- Ties a magnet's armature to the plastic carrier that it drives, so that the armature pulls the carrier down.
- Datum: centre of the armature stack.
- Armature: 22 mm thick, with a slot 10.3 mm wide and 2 mm high right through it.
- Carrier: two cheeks, inner faces 11.5 mm and outer faces 14.5 mm either side of the datum, each with a window 10.3 mm wide and 3 mm high opposite the slot. With the buffer at its set squeeze, the windows' floors are 0.76 mm below the slot's roof.
- A rubber buffer pushes the armature down with about 40 N. At assembly the armature can be pressed up into it by 0.8 mm.
- Load: 53 N from the springs on top of the buffer's push, shared by the two ends, plus shock at each operation.
- It goes in from one side, without tools to close it, and mustn't work its way out.
- Return springs stand beyond the cheeks: 42 mm overall at most.
- Air to 65 °C, near a hot coil. 50,000 a year.

Between armature and cheek there is only 0.5 mm, so the tie works in shear, not bending. A flat leaf is enough: 10 x 0.76 mm gives 7.6 mm² at each end, and (53 + 40) / 2 = 47 N makes about 6 MPa. That leaves a wide margin for shock.

I make it from hard 301 stainless strip in a progressive die. It keeps its shape and needs no coating.

To keep it in, both ends bend down by 15° just outside the cheeks. They hang about 0.55 mm below the leaf's underside. With the armature pressed up into its buffer, the leaf can ride high enough for a hook to pass both windows. Once released, the buffer pushes the leaf down onto the window floors and the hooks drop behind the cheeks.

The hooks are shallow because nothing pulls along the leaf. The bends have a 3.2 mm inside radius, which spring-hard strip takes easily. The leaf is 34.6 mm long overall and has 0.15 mm of play at each edge.

The part in CadQuery (millimetres):

```python
"""Retainer leaf. Its origin is its own middle: central on the armature stack in plan, but 0.38 mm below the roof of the slot in height."""

from math import cos, radians, sin, tan
import cadquery as cq

LAMINATION_T, LAMINATIONS = 0.5, 44
STACK = LAMINATION_T * LAMINATIONS
CHEEK_T = 3
CHEEK_X = STACK / 2 + 0.5
LEAF_T = 0.76
LEAF_W = 10
LEAF_R = 3.2
HOOK_SLOPE = 15
HOOK_L = 2.2
LEAF_SPAN = CHEEK_X + CHEEK_T + 0.6


def bend(radius, angle):
    """The point of the bend at this radius, this many degrees on from the flat."""
    middle = LEAF_R + LEAF_T / 2
    x = LEAF_SPAN - middle * tan(radians(HOOK_SLOPE / 2))
    return (x + radius * sin(radians(angle)), -middle + radius * cos(radians(angle)))


end = (LEAF_SPAN + HOOK_L * cos(radians(HOOK_SLOPE)), -HOOK_L * sin(radians(HOOK_SLOPE)))
# Half the sheet thickness, square to the hook
dx = LEAF_T / 2 * sin(radians(HOOK_SLOPE))
dz = LEAF_T / 2 * cos(radians(HOOK_SLOPE))
outer = LEAF_R + LEAF_T

# The right half, then its mirror image
leaf = (
    cq.Workplane("XZ")
    .moveTo(0, LEAF_T / 2)
    .lineTo(*bend(outer, 0))
    .threePointArc(bend(outer, HOOK_SLOPE / 2), bend(outer, HOOK_SLOPE))
    .lineTo(end[0] + dx, end[1] + dz)
    .lineTo(end[0] - dx, end[1] - dz)
    .lineTo(*bend(LEAF_R, HOOK_SLOPE))
    .threePointArc(bend(LEAF_R, HOOK_SLOPE / 2), bend(LEAF_R, 0))
    .lineTo(0, -LEAF_T / 2)
    .close()
    .extrude(LEAF_W / 2, both=True)
    .mirror("YZ", union=True)
)

result = leaf
```
